- An encoder sits on a motor's rear bearing holder, which reaches 105 °C. This piece goes between them and should keep the encoder near 95 °C, with about 1 W flowing through.
- Datum: the holder's rear face, on the axis; angles from +X.
- Holder: recess 60 mm in diameter, 3.5 mm deep; M4 threads at radius 43 mm, at 45°, 120°, 225° and 315°; blind hole 3 mm wide and 3 mm deep at radius 38 mm, 45°.
- Encoder: flat face with a spigot of 59.96 mm, 2.5 mm long, and slots over the same four screws.
- Screws: M4, steel, each with an insulating washer of glass-epoxy laminate, 9 mm wide and 1.5 mm thick, between its head and the encoder.
- The encoder's axis may shift by no more than 0.1 mm.
- The encoder is turned by a few degrees to align it while this piece stays put.
- Up to 6 mm of thickness is available.
- 20,000 a year.

Heat should meet little area and a poor conductor, yet the encoder must stay centred under clamped screws at 105 °C. PPS with 40 % glass keeps its stiffness there and conducts roughly 0.3 W/m K.

I use a narrow ring, 66 mm outside and 4 mm thick, with four 10 mm wide ears for the screws. About 1,000 mm² touches the holder. At a difference of 10 K that passes 0.3 x 0.001 / 0.004 x 10 = 0.75 W, to which the screws add a little; a test must confirm the total.

A spigot of 59.92 mm, 2.5 mm long, enters the holder. A bore of 60.04 mm, 2.7 mm deep, takes the encoder's spigot. Each fit has 0.08 mm of play in diameter, so the axis shifts by 0.08 mm at worst. Moulding alone would not hold that, so both seats are moulded with stock and machined, one from the other.

A small tapered peg at radius 38 mm drops into the holder's hole and keeps the ring still while the encoder is turned.

The model, in CadQuery:

```python
"""Heat barrier. A ring between holder and encoder: its spigot enters the holder's register, and its bore takes the encoder's spigot."""

import math
import cadquery as cq

SHORT_DRAFT = 3
CLEARANCE = {3: 3.4, 4: 4.5, 5: 5.5, 6: 6.6}  # ISO 273 medium
REGISTER_D = 60
ENCODER_CIRCLE = 43
ENCODER_ANGLES = (45, 120, 225, 315)  # one is offset, so that the encoder fits one way only
BARRIER_T, BARRIER_WALL, BARRIER_FLOOR, BARRIER_SPIGOT_L, BARRIER_PLAY = 4, 3, 1.3, 2.5, 0.08  # spigot and register are machined
BARRIER_EAR_W = 10
BARRIER_PEG = (2.8, 2)
BARRIER_PEG_CIRCLE = 38
BASE_SPIGOT_D = REGISTER_D - 0.04


def polar(radius, angle):
    return radius * math.cos(math.radians(angle)), radius * math.sin(math.radians(angle))


def ring_of(radius, angles, z=0):
    return [(*polar(radius, a), z) for a in angles]


def lean(length, angle):
    return length * math.tan(math.radians(angle))


def turned(x, y, angle):
    """The point (x, y), turned about the origin."""
    return polar(math.hypot(x, y), angle + math.degrees(math.atan2(y, x)))


def round_piece(*corners):
    """A round piece from its half section (radius, z)."""
    return cq.Workplane("XZ").polyline(corners).close().revolve(360, (0, 0), (0, 1))


def boss(radius, root, tip, angle=SHORT_DRAFT):
    """A drafted round boss, with this radius at its tip."""
    return round_piece((0, root), (radius + lean(abs(tip - root), angle), root), (radius, tip), (0, tip))


stock = 0

spigot, register, outer = (REGISTER_D - BARRIER_PLAY) / 2, (BASE_SPIGOT_D + BARRIER_PLAY) / 2, REGISTER_D / 2 + BARRIER_WALL
bore, tip = spigot - BARRIER_WALL + 0.5, ENCODER_CIRCLE + BARRIER_EAR_W / 2

# The outline: ears with rounded corners, blended into the ring
corner_r, blend_r = 3, 2
side = BARRIER_EAR_W / 2
neck = math.sqrt((outer + blend_r) ** 2 - (side + blend_r) ** 2)  # where the blend meets the side of the ear
ring_x, ring_y = (c * outer / (outer + blend_r) for c in (neck, side + blend_r))  # where it meets the ring

outline = cq.Workplane("XY").moveTo(*turned(neck, -side, ENCODER_ANGLES[0]))
for a, following in zip(ENCODER_ANGLES, ENCODER_ANGLES[1:] + ENCODER_ANGLES[:1]):
    outline = (
        outline.lineTo(*turned(tip - corner_r, -side, a))
        .tangentArcPoint(turned(tip, corner_r - side, a), relative=False)
        .lineTo(*turned(tip, side - corner_r, a))
        .tangentArcPoint(turned(tip - corner_r, side, a), relative=False)
        .lineTo(*turned(neck, side, a))
        .tangentArcPoint(turned(ring_x, ring_y, a), relative=False)
        .tangentArcPoint(turned(ring_x, -ring_y, following), relative=False)
        .tangentArcPoint(turned(neck, -side, following), relative=False)
    )

barrier = outline.close().extrude(BARRIER_T, taper=1)
barrier = barrier.union(
    round_piece((0, 0), (0, -BARRIER_SPIGOT_L), (spigot - 0.4, -BARRIER_SPIGOT_L), (spigot + stock, 0.4 + stock - BARRIER_SPIGOT_L),
                (spigot + stock, 0))
)
barrier = barrier.cut(
    round_piece((0, -BARRIER_SPIGOT_L), (bore + 0.1, -BARRIER_SPIGOT_L), (bore, BARRIER_FLOOR), (register - stock, BARRIER_FLOOR),
                (register - stock, BARRIER_T - 0.4 - stock), (register + 0.4, BARRIER_T), (0, BARRIER_T))
)
for place in ring_of(ENCODER_CIRCLE, ENCODER_ANGLES):
    barrier = barrier.cut(boss(CLEARANCE[4] / 2, 0, BARRIER_T, 1).translate(place))
for place in ring_of(BARRIER_PEG_CIRCLE, ENCODER_ANGLES[:1]):
    barrier = barrier.union(boss(BARRIER_PEG[0] / 2 - 0.1, 0, -BARRIER_PEG[1]).translate(place))

result = barrier
```
